With the fuses out, a test finger must not reach the live one of three contact jaws in the middle of a fuse switch; the part that guards them also holds the seal wire that keeps the hinged cover shut. With x and z from the unit's middle and depth forward from the housing's floor, 6 mm blades enter at (0, −4.6) and (±12.5, 6.9), turning about z = −91.6, depth 19.9; the 21 mm wide lower fuse sweeps up to z = −11.1, the upper fuses end at 13.0, the phase wall at x = 0 stops at depth 30.2 (45.3 above z = 10.6), the central jaw's arc chamber at 34.1, and the cover's front lies at 68, its window notched at x = 15.9 to 18.9, z = −8.3 to 6.5, and the web behind the window, at depth 63.1 to 65.4, slotted at the same x, z = −7.2 to 3.8. The housing offers 4.5 × 2.6 mm windows in side walls 48.7 mm apart (z = −40.3, depth 14.8) and windows through its 2.5 mm floor at x = ±21.7, z = 6.5; 50,000 a year.

Between the fuse bodies there are only 24.1 mm of height, and the hood fills 23.55 mm of it with a 1.6 mm plate. Flame-retardant PA6-GF30, injection moulded, insulates the jaws and gives springy arms in the same piece.

Walls run back from the plate's upper and lower edges, since a finger can also come from the empty fuse bays. The lower one ends 2.6 mm before the floor. The upper ones are bevelled by 1.1 mm in front, where the upper fuses dip as they swing. Blade slots are 6.3 mm wide deep inside and about 6.7 mm in the plate, to guide the 6 mm blades. A raised cap makes room for the arc chamber.

An eye for the seal wire sits on a fin curved about the cover's pivot, so the cover's slot passes along it. Its 3 mm hole lies just outside the shut cover; its strength under a hard pull is to be tested.

Two side arms bend 0.5 mm to snap in, a strain of 1.5 × 1.6 × 0.5 / 13.25² = 0.7%. Two long arms catch behind the floor.

The part in CadQuery (millimetres):

```python
"""Middle hood. Covers the three middle jaws. Its eye comes out through the shut cover, which a seal then holds.

x and z are the brief's. The front is -y, and the housing's floor, depth 0, lies at y = -45.7.
"""

import cadquery as cq
import math

DRAFT, WALL, SHEET = 0.5, 1.8, 1.6  # draft angle; walls of the housing; ribs and hoods
HALF_W = 26
SNAP_WINDOW = (4.5, 2.6)
SNAP_Y = -60.5
MIDDLE_SNAP = -40.3
BARB = 0.5
FLOOR_SNAP = (22.6, 6.5)
FLOOR_F = -45.7
FLOOR_B = -43.2
PIVOT = (-65.6, -91.6)
IN_W = HALF_W - WALL
FUSE_X = 12.5
FUSE_Z = 40
BLADE_Y = -56
BLADE_SLOT = 6.3
BODY_END = 27
BODY_BACK = BLADE_Y + 8
FUSES = ((-FUSE_X, FUSE_Z), (0, -FUSE_Z), (FUSE_X, FUSE_Z))  # L1, L2, L3
GUARDS = [round(PIVOT[1] + math.dist(PIVOT, (BODY_BACK, z + BODY_END)) + 0.35, 1) for _, z in FUSES]
GUARD_T, GUARD_END, APRON_Y = 1.35, FLOOR_F - 2.6, -52
MIDDLE_GUARD = FUSE_Z - BODY_END - 0.15
GUARD_SLANT = ((-77.5, MIDDLE_GUARD - 1.1), (-66, MIDDLE_GUARD), (-77.5, MIDDLE_GUARD))  # the upper bodies' lower ends swing past here
PHASE_WALL = (FUSE_Z - 29.4, FUSE_Z + 29.4)  # between the upper fuses, 10 mm of creepage round its ends
JAW_SPAN = 58
JAW_W = 9.5
FEED_JAWS = [(x, guard + GUARD_T + JAW_W / 2) for (x, _), guard in zip(FUSES, GUARDS)]
OUT_JAWS = [(x, z - JAW_SPAN - JAW_W) for x, z in FEED_JAWS]
FEED_SLOT, OUT_SLOT = 5.1, 7.3  # blade slots end so far past the jaw's middle
CHAMBER = (6.9, 3.9)
FLUE = 3.9
CHAMBER_T = 1.5
FLUE_TOPS = (11, 13.1, 11)
CHUTE_Y = -75.8
CHUTE_CHEEK = (7.7, 8.2)
CHUTE_F = CHUTE_Y - CHUTE_CHEEK[0] / 2 - 0.1
CAP_T = 1.15
MIDDLE_Y = -77.5
EYE_X, EYE_R, EYE_Y, EYE_Z, EYE_HOLE, EYE_D = (16.1, 18.7), (96.5, 104.2), -121.5, -7.7, (-117, -4.3), 3  # sealing eye, on a fin that curves about the pivot


def box(u0, u1, v0, v1):
    return [(u0, v0), (u1, v0), (u1, v1), (u0, v1)]


def both(outline):
    return [[(side * u, v) for u, v in outline] for side in (1, -1)]


def rib(y0, y1, *outlines, lean=DRAFT):
    """Outlines (x, z), drafted from y0 to y1."""
    sketch = cq.Workplane("XZ", origin=(0, y0, 0))
    for outline in outlines:
        sketch = sketch.polyline(outline).close()
    return sketch.extrude(y0 - y1, taper=lean)


def snap_arms(x, z, root, catch, reach, width=5.0, barb_w=2.2):
    """A springy arm at each side, from the depth root; its barb stands out to reach and bears at the depth catch."""
    tip = catch + 2.5
    relief = (
        cq.Workplane("XY", origin=(0, 0, z - width))
        .polyline([(x, root), (x + 0.01 * (catch - root), catch), (x, tip), (x + 2, tip), (x + 2, root)])
        .close()
        .extrude(2 * width)
    )
    barb = (
        cq.Workplane("XY", origin=(0, 0, z - barb_w / 2))
        .polyline([(x - 0.5, catch), (reach, catch), (reach, catch + 0.4), (x, tip), (x - 0.5, tip)])
        .close()
        .extrude(barb_w)
    )
    arm = rib(root, tip, box(x - SHEET, x + 1, z - width / 2, z + width / 2)).cut(relief).union(barb)
    return arm.union(arm.mirror("YZ"))


def chamber(y0, y1, gap, z0, z1):
    """The middle arc chamber with its flue, so far outside the inner face."""
    x, z = FEED_JAWS[1]
    half, knee = CHAMBER[0] + gap, CHAMBER[1] + 0.4 * gap
    room = [(x - half, z + z0), (x + half, z + z0), (x + half, z + knee), (x, z + knee + half), (x - half, z + knee)]
    flue = box(x - FLUE - gap, x + FLUE + gap, z + z0, z + z1)
    return rib(y0, y1, room).union(rib(y0, y1, flue))


def blade_slots(jaws, end):
    """Slots that guide the blades into these jaws: open toward the fuse, and so far past the jaw's middle."""
    back, front = BLADE_Y + 1, CHUTE_F - CAP_T
    grow = (back - front) * math.tan(math.radians(DRAFT))  # the slots are widest in front
    wide = BLADE_SLOT / 2 + grow
    outlines = []
    for x, z in jaws:
        low, high = sorted((z + end, z - 1.5 * end))
        outlines.append(box(x - wide, x + wide, low - grow, high + grow))
    return rib(front, back, *outlines)


HOOD_CATCH, FLOOR_CATCH = SNAP_Y - SNAP_WINDOW[0] / 2 + 0.1, FLOOR_B + 0.2
WALL_SLOT = box(-WALL / 2, WALL / 2, *PHASE_WALL)  # the drafted wall passes it with play

under, half, guard = MIDDLE_Y + SHEET, IN_W - 0.8, GUARDS[1]

# Plate, guard walls and the cap over the arc chute
hood = (
    rib(under, MIDDLE_Y, box(-half, half, guard, MIDDLE_GUARD), lean=0)
    .union(rib(under, MIDDLE_Y, *both(box(half - 6, half, MIDDLE_SNAP - 2.5, 0)), lean=0))
    .union(rib(under, GUARD_END, box(-half, half, guard, guard + GUARD_T)))
)
for y, thick in ((APRON_Y, GUARD_T), (GUARD_SLANT[1][0], 2.1)):
    hood = hood.union(rib(under, y, *both(box(WALL / 2 + 0.3, half, MIDDLE_GUARD - thick, MIDDLE_GUARD))))
hood = (
    hood.cut(cq.Workplane("YZ").polyline(GUARD_SLANT).close().extrude(half, both=True))
    .union(rib(under, under + 6, *both(box(half - 6, half - 6 + SHEET, MIDDLE_SNAP - 2.5, guard + 0.5))))
    .union(chamber(under, CHUTE_F - CAP_T, CHAMBER_T + 0.85, -JAW_W / 2 - GUARD_T, FLUE_TOPS[1] + 1.4))
    .cut(chamber(under, CHUTE_F, CHAMBER_T - 0.15, -JAW_W / 2, FLUE_TOPS[1] + 0.1))
    .cut(blade_slots([FEED_JAWS[1]], FEED_SLOT))
    .cut(blade_slots(OUT_JAWS[::2], -OUT_SLOT))
    .cut(rib(MIDDLE_Y, under, WALL_SLOT, lean=0))
)

# Sealing eye
eye = (
    cq.Workplane("YZ", origin=(0, *PIVOT))
    .circle(EYE_R[1])
    .circle(EYE_R[0])
    .extrude(HALF_W)
    .intersect(cq.Workplane("YZ").polyline(box(EYE_Y, MIDDLE_Y, EYE_Z, FUSE_Z)).close().extrude(HALF_W))
    .cut(cq.Workplane("YZ").moveTo(*EYE_HOLE).circle(EYE_D / 2).extrude(HALF_W))
    .edges("|X and <Y")
    .fillet(1.5)
    .intersect(rib(MIDDLE_Y, EYE_Y, box(*EYE_X, -FUSE_Z, FUSE_Z)))
)
hood = hood.union(eye)

# Two arms catch in the side walls, with shoulders that centre them; two long ones catch behind the floor
x, z = FLOOR_SNAP
hood = (
    hood.union(snap_arms(half, MIDDLE_SNAP, under, HOOD_CATCH, IN_W + 0.15 + BARB))
    .union(rib(HOOD_CATCH, HOOD_CATCH + 1, *both(box(half - 0.5, IN_W, MIDDLE_SNAP - 2.2, MIDDLE_SNAP + 2.2)), lean=0))
    .cut(rib(under, MIDDLE_Y, *both(box(x, x + WALL, z - 3, z + 3)), lean=0))
    .union(snap_arms(x, z, under, FLOOR_CATCH, IN_W - 0.4, barb_w=4))
)

result = hood
```
